This is the soft outer cover of an animal figure's right shoulder, with sculpted muscles and folds that must come out alike on all 20 figures a year, outdoors, though one sculptor can't carve each of them. Measured from an upright cross plane and the figure's centre plane, it runs from 390 mm ahead, where the neck's skin begins, to 140 mm behind, where the flank's cover meets it, and from the spine round to the middle of the belly, less an opening there that starts 15 mm ahead and reaches 138 mm out. It lies on a cage of steel rods whose widest line is 328 mm out at 300 mm ahead and 414 mm out at 110 mm ahead, and it must clear a 40 mm square leg post centred 10 mm behind and 300 mm out.

Twenty identical sculpted surfaces and one sculptor point to a mould taken from a single carved master. The piece is cast in foam in a two-part mould that parts along its edge. Its skin, silicone on stretch fabric, is laid into the mould first and keeps the weather off the foam; the two are drawn as one.

The outside carries the master's shoulder muscle, the double fold over the foreleg and the creases ahead of the shoulder. The inside is made of flats that face the same ways as the cage's and lie on its rods. They run straight between hoops at 300 and 110 mm ahead and 150 mm behind, and so does the inside. If it bulged out between the hoops as the outside does, it would stand up to about 9 mm off the rods at 200 mm ahead and 17 mm at 10 mm behind, and miss them over most of their length. So trunk_room leaves out the rows at -200 and 10, which thickens the foam inward by up to 20 mm; the rods bear along their length and hold the glue. The rows stay in TRUNK_ROOM itself, as the belly opening's zip is drawn from the one at 10. Between the two, the foam with its skin is about 23 to 40 mm thick at the widest line, before the muscles add to it and the creases take from it.

The edges are plain. The spine, the middle of the belly ahead of the opening and the rear edge are flat cuts that butt against the neighbouring covers. From there back the belly edge follows the opening, and from it a slot 50 mm wide runs out to 322 mm, which leaves 5 mm before and behind the leg post and 2 mm beyond it.

CAD program (build123d, mm):

```python
"""Shoulder hide right."""

import cmath
import math
from bisect import bisect
from functools import cache
from itertools import accumulate
from build123d import *

FORE_X, FORE_Y, HIND_X, HIND_Y = 10, 300, 1500, 255
TUBE = 40
HOOP_SIDES = (0, 25, 45, 65, 90, 115, 140, 160, 180)  # the way each flat of a hoop faces, from the top
NECK_BACK = -390
TRUNK = [(NECK_BACK, 331, 714, 1557, 1125, 2.1, 2.3),
         (-300, 360, 682, 1584, 1110, 2.1, 2.5), (-200, 412, 658, 1622, 1090, 2.1, 2.8), (-60, 442, 648, 1642, 1070, 2.3, 3),
         (80, 434, 642, 1634, 1070, 2.5, 2.9), (220, 419, 640, 1612, 1090, 2.7, 2.5), (450, 430, 655, 1592, 1120, 2.6, 2.3),
         (700, 430, 715, 1592, 1150, 2.6, 2.3), (900, 392, 780, 1570, 1160, 2.6, 2.4), (1050, 360, 808, 1556, 1150, 2.6, 2.8),
         (1200, 370, 800, 1550, 1070, 2.5, 3.4), (1380, 398, 750, 1535, 960, 2.3, 4), (1540, 382, 752, 1485, 950, 2.1, 3.8),
         (1650, 305, 800, 1410, 1020, 2.1, 3), (1705, 180, 930, 1310, 1100, 2.1, 2.4), (1724, 24, 1100, 1150, 1125, 2, 2)]
TRUNK_ROOM = [(NECK_BACK, 297, 739, 1530, 1125, 2.1, 2.3), (-300, 328, 705, 1559, 1110, 2.1, 2.45),
              (-200, 386, 681, 1596, 1090, 2.15, 2.65), (-110, 414, 674, 1619, 1075, 2.35, 2.9), (10, 416, 668, 1622, 1075, 2.55, 2.95),
              (150, 389, 663, 1593, 1080, 2.6, 2.7), (290, 393, 670, 1581, 1100, 2.62, 2.48), (430, 397, 678, 1569, 1120, 2.65, 2.3),
              (570, 402, 708, 1570, 1135, 2.62, 2.3), (700, 407, 738, 1570, 1150, 2.6, 2.3), (860, 378, 794, 1553, 1159, 2.6, 2.3),
              (1030, 326, 830, 1534, 1150, 2.6, 2.6), (1170, 346, 827, 1529, 1090, 2.75, 3.2),
              (1300, 368, 794, 1521, 1000, 2.4, 3.7), (1410, 376, 773, 1506, 957, 2.25, 3.9), (1522.5, 362, 775, 1469, 950, 2.1, 3.8),
              (1590, 331, 793, 1431, 975, 2.1, 3.4), (1640, 283, 824, 1388, 1015, 2.1, 3), (1688, 150, 956, 1286, 1100, 2.1, 2.4)]
TRUNK_SWELLS = [(-40, 1490, 120, 80, 40), (-110, 1330, 105, 190, 20), (-40, 1060, 150, 70, 14), (-50, 1655, 170, 45, 9),
                (1190, 1440, 95, 70, 42), (1290, 1230, 130, 180, 12), (660, 1545, 50, 50, 12)]
TRUNK_FOLDS = [(30, -15, (-150, 1590), (-240, 1460), (-315, 1265), (-338, 1125), (-355, 980), (-345, 780)),  # ahead of the shoulder
               (20, -11, (-230, 1610), (-300, 1525), (-395, 1450), (-430, 1330)),
               (15, -7, (-250, 1200), (-275, 1060), (-295, 950), (-310, 840)),
               (30, 17, (-365, 780), (-280, 870), (-220, 950), (-125, 1012), (-20, 1035), (110, 1010), (220, 900)),  # double fold over the foreleg
               (16, -18, (-370, 735), (-270, 830), (-210, 915), (-120, 975), (-20, 995), (100, 970), (190, 870)),
               (36, 27, (-370, 700), (-245, 775), (-170, 860), (-95, 920), (-10, 938), (90, 915), (180, 820)),
               (26, -12, (120, 1560), (130, 1400), (150, 1220), (170, 1050)),  # behind the shoulder
               (28, -14, (170, 1480), (235, 1320), (270, 1160), (295, 1020), (270, 810)),  # ribs
               (30, -10, (320, 1510), (370, 1335), (395, 1190), (410, 980)),
               (32, -7, (470, 1490), (520, 1330), (545, 1150), (540, 1000)),
               (42, -15, (930, 1530), (1010, 1380), (1040, 1200), (1020, 1020), (900, 820)),  # flank
               (16, -5, (-370, 1540), (-290, 1568), (-150, 1605)),  # along the withers
               (24, -7, (1130, 1500), (1085, 1400), (1085, 1280)),  # ahead of the hip bone
               (40, 14, (1170, 1470), (1140, 1300), (1190, 1065), (1300, 830))]  # edge of the thigh
RUMP = Plane((1669, 0, 1347), x_dir=(0, 1, 0), z_dir=(2, 0, 1))  # the flat that the tail's gusset lies on
TAIL_GUSSET, TAIL_OPENING = (118, 94), (100, 78)  # half width and half height
BELLY_HATCH = 130
HATCH_ARM = TUBE + 10
ZIP = (8, 12)
GIRTH_SEAM = 140  # in the fold behind the shoulder
SEAM = 0.05


def blend(rows, pitch):
    """Rows about pitch apart, on curves that pass through the given ones and never overshoot them."""
    steps = [math.hypot(b[0] - a[0], max(abs(v - u) for u, v in zip(a[1:4], b[1:4]))) for a, b in zip(rows, rows[1:])]
    rates = [[(v - u) / h for u, v in zip(a, b)] for a, b, h in zip(rows, rows[1:], steps)]
    slopes = [rates[0], *([2 * p * q / (p + q) if p * q > 0 else 0 for p, q in zip(a, b)] for a, b in zip(rates, rates[1:])), rates[-1]]
    run = [0, *accumulate(steps)]

    def row(s):
        k = min(bisect(run, s), len(steps)) - 1
        t, h = (s - run[k]) / steps[k], steps[k]
        return tuple((1 + 2 * t) * (1 - t) ** 2 * a + t * (1 - t) ** 2 * h * p + t * t * (3 - 2 * t) * b + t * t * (t - 1) * h * q
                     for a, b, p, q in zip(rows[k], rows[k + 1], slopes[k], slopes[k + 1]))

    count = math.ceil(run[-1] / pitch)
    return [row(run[-1] * k / count) for k in range(count + 1)]


@cache
def course(path):
    """A fold's path with its corners rounded off, and the length along it."""
    for _ in range(2):
        path = [path[0], *((a[0] + (b[0] - a[0]) * t, a[1] + (b[1] - a[1]) * t) for a, b in zip(path, path[1:]) for t in (0.25, 0.75)), path[-1]]
    return path, [0, *accumulate(map(math.dist, path, path[1:]))]


def relief(x, z, swells, folds):
    """How far muscles and folds raise the hide at a place of the side view."""
    high = sum(h * math.exp(-((x - cx) / rx) ** 2 - ((z - cz) / rz) ** 2) for cx, cz, rx, rz, h in swells)
    for width, h, *path in folds:
        if all(min(v) - 3 * width < at < max(v) + 3 * width for at, v in zip((x, z), zip(*path))):
            path, run = course(tuple(path))
            near = []
            for a, b, s0, s1 in zip(path, path[1:], run, run[1:]):
                t = min(1, max(0, ((x - a[0]) * (b[0] - a[0]) + (z - a[1]) * (b[1] - a[1])) / (s1 - s0) ** 2))
                near.append((math.hypot(a[0] + (b[0] - a[0]) * t - x, a[1] + (b[1] - a[1]) * t - z), s0 + (s1 - s0) * t))
            away, s = min(near)
            fade = min(1, 5 * min(s, run[-1] - s) / run[-1])
            high += h * fade * fade * (3 - 2 * fade) * math.exp(-(away / width) ** 2)
    return high


def flank(row, count, swells=(), folds=()):
    """Points at even steps down the left half of a row's outline, from the spine to the belly."""
    x, half, z0, z1, mid, above, below = row
    fine = []
    for k in range(361):
        s, c = math.sin(math.radians(k / 2)), math.cos(math.radians(k / 2))
        high, n = (z1 - mid, above) if c > 0 else (mid - z0, below)
        r = (abs(s) ** n + abs(c) ** n) ** (-1 / n)
        fine.append(complex(half * r * s, mid + high * r * c))
    run = [0, *accumulate(abs(b - a) for a, b in zip(fine, fine[1:]))]
    points = [(x, 0, z1 + relief(x, z1, swells, folds))]
    for k in range(1, count):
        i = bisect(run, s := run[-1] * k / count) - 1
        way = (fine[i + 1] - fine[i]) / (run[i + 1] - run[i])
        p = fine[i] + way * (s - run[i])
        p += way * 1j * relief(x, p.imag, swells, folds)
        points.append((x, -p.real, p.imag))
    return [*points, (x, 0, z0 - relief(x, z0, swells, folds))]


def spline_chain(points, span):
    """A smooth chain of splines, each over span steps at a pace of its own; the first and the last point only set its ends' ways."""
    p = [Vector(point) for point in points]
    return Wire([Edge.make_spline(p[k:k + span + 1], [(p[i + 1] - p[i - 1]) / (2 * k) for i in (k, k + span)], parameters=[k * i for i in range(span + 1)], scale=False)
                 for k in range(1, len(p) - 2, span)])


def patches(rows, pitch, section):
    """The faces of a loft through rows, in bands of twelve steps. Close sections at its ends let each band flow into the next."""
    fine = blend(rows, pitch / 8)
    count = round(len(fine) / 8 / 12)
    marks = [round(k * (len(fine) - 1) / count) for k in range(count + 1)]
    bands = [sorted({a + 1, a + 4, b - 4, b - 1, *(round(a + (b - a) * k / 12) for k in range(13))}) for a, b in zip(marks, marks[1:])]
    return [face for band in bands for face in Shell.make_loft([section(fine[k]) for k in band]).faces()]


def body(rows, pitch, count, swells=(), folds=(), parts=1):
    """A loft along x through rows: the left side, its mirror image, and a cap at each end."""
    def section(row):
        p, across = flank(row, count, swells, folds), lambda x, y, z: (x, -y, z)
        return spline_chain([across(*p[1]), *p, across(*p[-2])], count // parts)

    left = Shell(patches(rows, pitch, section))
    caps = [Face(Wire([*side.edges(), *side.mirror(Plane.XZ).edges()])) for side in (section(rows[0]), section(rows[-1]))]
    return Solid(Shell([*left.faces(), *left.mirror(Plane.XZ).faces(), *caps]))


@cache
def hoop_corners(row, inset, flats=HOOP_SIDES):
    """The corners of a polygon that lies inset inside a row's outline, from the belly up the left side and over the spine."""
    outline = [complex(z, abs(y)) for _, y, z in flank(row, 180)]
    sides = [math.radians(a) for a in (*(-a for a in flats[-2:0:-1]), *flats)]
    lines = [(a, max((p * cmath.rect(1, -abs(a))).real for p in outline) - inset) for a in sides]
    return [Vector(row[0], (g * math.cos(a) - h * math.cos(b)) / math.sin(b - a), (h * math.sin(b) - g * math.sin(a)) / math.sin(b - a))
            for (a, h), (b, g) in zip([lines[-1], *lines], lines)]


def room_form(rows):
    """The room in the foam, with flats that face the same ways as those of the cage."""
    flats = (*(a + (b - a) * k / 3 for a, b in zip(HOOP_SIDES, HOOP_SIDES[1:]) for k in range(3)), 180)
    rings = [hoop_corners(row, 0, flats) for row in rows]
    walls = [(a[k - 1], a[k], b[k], b[k - 1]) for a, b in zip(rings, rings[1:]) for k in range(len(a))]
    return Solid(Shell([Face(Wire.make_polygon(corners)) for corners in (*walls, rings[0], rings[-1])]))


def hollow(form, room):
    """A form less its room, which opens through one or both of its ends."""
    outer, inner, rims = form.faces(), room.faces(), []
    ends = lambda faces: {round(v[0].X, 2): f for f in faces if (v := f.vertices().sort_by(Axis.X))[-1].X - v[0].X < 0.001}
    caps, openings = ends(outer), ends(inner)
    for x in caps.keys() & openings.keys():
        outer.remove(caps[x])
        inner.remove(openings[x])
        rims.append(Face(caps[x].outer_wire(), [openings[x].outer_wire()]))
    return Solid(Shell([*outer, *rims, *inner]))


@cache
def trunk_form():
    return body(TRUNK, 16, 72, TRUNK_SWELLS, TRUNK_FOLDS, 6)


@cache
def trunk_room():
    """Over the shoulders it runs straight from hoop to hoop, as the cage's rods do, so that they bear on the foam."""
    return room_form([row for row in TRUNK_ROOM if row[0] not in (-200, 10)])


def hatch_form(to_post, half=BELLY_HATCH):
    """The belly's service opening, with an arm out to each leg post."""
    with BuildPart() as hatch:
        with BuildSketch(Plane.XY.offset(600)):
            with Locations(((FORE_X + HIND_X) / 2, 0)):
                Rectangle(HIND_X - FORE_X, 2 * half)
            for x, y in ((FORE_X, FORE_Y), (HIND_X, HIND_Y)):
                with Locations((x, 0)):
                    Rectangle(HATCH_ARM, 2 * (y + to_post))
        extrude(amount=350)
    return hatch.part


def trunk_cores():
    """The openings for the belly hatch with its zips, and for the tail."""
    with BuildPart() as rump:
        with BuildSketch(RUMP):
            Circle(2 * TAIL_GUSSET[0])
        extrude(amount=60)
        with BuildSketch(RUMP):
            Ellipse(*TAIL_OPENING)
        extrude(amount=-40)
    return [hatch_form(TUBE / 2 + 2, BELLY_HATCH + ZIP[0]), rump.part]


@cache
def trunk_hide():
    with BuildPart() as hide:
        add(hollow(trunk_form(), trunk_room()))
        split(bisect_by=Plane.XZ.offset(SEAM))
        add(trunk_cores(), mode=Mode.SUBTRACT)
    return hide.part


@cache
def make_shoulder_hide_left():
    with BuildPart() as hide:
        add(trunk_hide())
        split(bisect_by=Plane.YZ.offset(GIRTH_SEAM), keep=Keep.BOTTOM)
    return hide.part


left = make_shoulder_hide_left()

with BuildPart() as right:
    mirror(left, about=Plane.XZ)

result = right.part
```
